Rubble and concrete grind away the bottom of a push blade, so a replaceable edge is to protect it. One per machine, 20 a year, plus spares.

What it meets:
- The blade's front lip is flat, 8 mm thick, and slopes 70° to the ground. It measures 85 mm from its upper fold to its lower end, which stands 35 mm above the ground.
- End plates close the blade 810 mm either side of its middle.
- Seven ribs, 12 mm thick, stand behind the lip, one on the middle and the rest 210 mm apart.

What it must do:
- scrape close to level ground without touching it;
- take the machine's full push, 38 kN, on a stone 100 mm wide;
- come off in the field with ordinary spanners.

Scraping calls for hardness, so the edge is 12 mm wear steel of 450 HB, laser-cut and with a ground bevel. It is 100 mm wide and starts 12 mm below the fold. It overhangs the lip by 27 mm and stops about 10 mm above the ground.

A stone's 38 kN on that overhang gives about 1.0 kNm. Spread over some 150 mm of width, that is 280 MPa, far below this steel's yield. The push also levers the top of the edge off the lip, about the lip's lower end, which lies 41 mm below the bolts. That pulls on them with 38 kN × 27 / 41, or about 25 kN, at worst all on one. An M12 bolt of grade 8.8 bears some 49 kN before it stretches, so the bolts must be 8.8, with nuts of grade 8.

Eight 13.5 mm holes for M12 stand 210 mm apart, each 105 mm from the nearest rib, where a spanner reaches the nut. They lie 32 mm from the top, near the middle of the overlap.

An 8 mm bevel thins the front of the lower edge to 4 mm. At 1,614 mm long, the edge clears each end plate by 3 mm.

CAD program (FreeCAD, mm):

```python
"""Wear edge, lying flat: x runs along it from the blade's middle, y up the lip from the edge's top, and z forward from the lip's face."""

import FreeCAD as App
import Part
from FreeCAD import Vector

CLEAR = {3: 3.4, 4: 4.5, 5: 5.5, 6: 6.6, 8: 9, 10: 11, 12: 13.5, 16: 17.5, 20: 22}
BLADE_HALF = 810
EDGE = (100, 12, 12, 32)
EDGE_BOLTS = (8, 210)

EDGE_HOLES = [((k - (EDGE_BOLTS[0] - 1) / 2) * EDGE_BOLTS[1], -EDGE[3]) for k in range(EDGE_BOLTS[0])]
EDGE_SECTION = [(0, 0), (-EDGE[0], 0), (-EDGE[0], 4), (8 - EDGE[0], EDGE[1]), (0, EDGE[1])]
EDGE_HALF = BLADE_HALF - 3

corners = [Vector(-EDGE_HALF, y, z) for y, z in EDGE_SECTION]
section = Part.Face(Part.makePolygon(corners + corners[:1]))
part = section.extrude(Vector(2 * EDGE_HALF, 0, 0))
for x, y in EDGE_HOLES:
    part = part.cut(Part.makeCylinder(CLEAR[12] / 2, EDGE[1], Vector(x, y, 0)))

result = part
Part.show(result)
```
